A 30 kg switch box is clamped to a busway by a pair of hooks at each end. This part, one on each end wall, holds the hooks: 4,000 a year. Positions count from the box's back toward its cover, from its centre line, and outward from the end wall.

- End wall: M5 screws at 40 and 72 mm from the back, 55.5 mm either side.
- Hooks: axes 60 mm either side, 14.5 mm off the wall. Each has a 10 x 10 mm shank, slanted 15 degrees, to be guided 23 mm from the back and put in from outside. Its M6 screw bears 91 mm from the back and must be free to swing.
- A stop between the hooks meets the busway. It seats 21 mm from the back on two M6 screws, 20 mm either side, 14.5 mm off the wall, driven from the cover side.
- At 2.8 N m each hook screw pulls 2.8 / (0.2 x 0.006) = 2.3 kN. The stop pushes back with both pulls, and none of this may reach the box.
- Weight: 147 N each. Indoors.

The hook screws and the stop push against each other, so I join their seats by one channel, 70 mm over its flanges and 24 mm high. The clamping force then runs round the channel, and the end wall only carries the box's weight.

The pull tries to fold the flanges together. At the root of each screw tab, 2.3 kN x 12.5 mm over 43 x 4 mm gives about 255 MPa. S355MC bears that, and as a cold-forming grade it also bears the bends' 4 mm inside radius. In 3 mm plate it would be about 470 MPa and the tab would bend, hence 4 mm.

The flange on the busway side has two slots 12 mm wide, which guide the slanted shanks. They are open at the outer edge, so the hooks go in sideways. The opposite flange is two separate tabs with a 76 mm gap, through which a socket reaches the stop's screws. Holes of 7 mm let the M6 hook screws swing.

It is laser cut and bent, the hook screws' holes are drilled afterwards, and it is powder coated.

The model, in CadQuery:

```python
"""Hanger.

The origin lies on the end wall's outer face, on the centre line, 56 mm from the box's back.
x runs toward the back, against the brief's count, and z outward from the wall.
"""

import cadquery as cq

CLEAR5 = 5.5
SIDES = (1, -1)
BUS_HALF = 64
HANGER_W = 70
HANGER_HALF = 81
HANGER_HIGH = 24
HANGER_T = 4
HANGER_HOLES = [(x, a) for x in (-16, 16) for a in (-55.5, 55.5)]
HOOK_W = 10
HOOK_OUT = 14.5
HOOK_HOLE = 7
HOOK_BITE = 8
HOOK_SLOT = 12
HOOK_SCREW_A = BUS_HALF - HOOK_BITE / 2
STOP_SCREWS = (20, -20)

t, notch = HANGER_T, 38
side = HANGER_W / 2
w = side - 2 * t
hooks = [(s * HOOK_SCREW_A, 0) for s in SIDES]

# the bent sheet
channel = (
    cq.Workplane("XZ")
    .moveTo(-side, HANGER_HIGH)
    .lineTo(-side, 2 * t)
    .tangentArcPoint((-w, 0), relative=False)
    .lineTo(w, 0)
    .tangentArcPoint((side, 2 * t), relative=False)
    .lineTo(side, HANGER_HIGH)
    .lineTo(side - t, HANGER_HIGH)
    .lineTo(side - t, 2 * t)
    .tangentArcPoint((w, t), relative=False)
    .lineTo(-w, t)
    .tangentArcPoint((t - side, 2 * t), relative=False)
    .lineTo(t - side, HANGER_HIGH)
    .close()
    .extrude(HANGER_HALF, both=True)
)

# the gap between the two hook flanges
gap = (
    cq.Workplane("XY", origin=(-side, 0, 0))
    .box(2 * t + 3, 2 * notch, HANGER_HIGH, centered=(False, True, False))
    .edges("|Z and >X")
    .fillet(2)
)
body = channel.cut(gap).edges("|X and >Z").fillet(3)

base_holes = (
    cq.Workplane("XY")
    .pushPoints(HANGER_HOLES)
    .circle(CLEAR5 / 2)
    .extrude(t)
    .union(cq.Workplane("XY").circle(16 / 2).extrude(t))
)

# the stop's holes
stop_holes = (
    cq.Workplane("YZ", origin=(side - t, 0, HOOK_OUT))
    .pushPoints([(a, 0) for a in STOP_SCREWS])
    .circle(HOOK_HOLE / 2)
    .extrude(t)
)

# the hooks' holes and slots
hook_holes = (
    cq.Workplane("YZ", origin=(-side, 0, HOOK_OUT))
    .pushPoints(hooks)
    .circle(HOOK_HOLE / 2)
    .extrude(t)
)
hook_slots = (
    cq.Workplane("YZ", origin=(side - t, 0, HOOK_OUT - HOOK_W / 2 - 0.4))
    .pushPoints(hooks)
    .box(HOOK_SLOT, HANGER_HIGH, t, centered=(True, False, False))
)

result = body.cut(base_holes).cut(stop_holes).cut(hook_holes).cut(hook_slots)
```
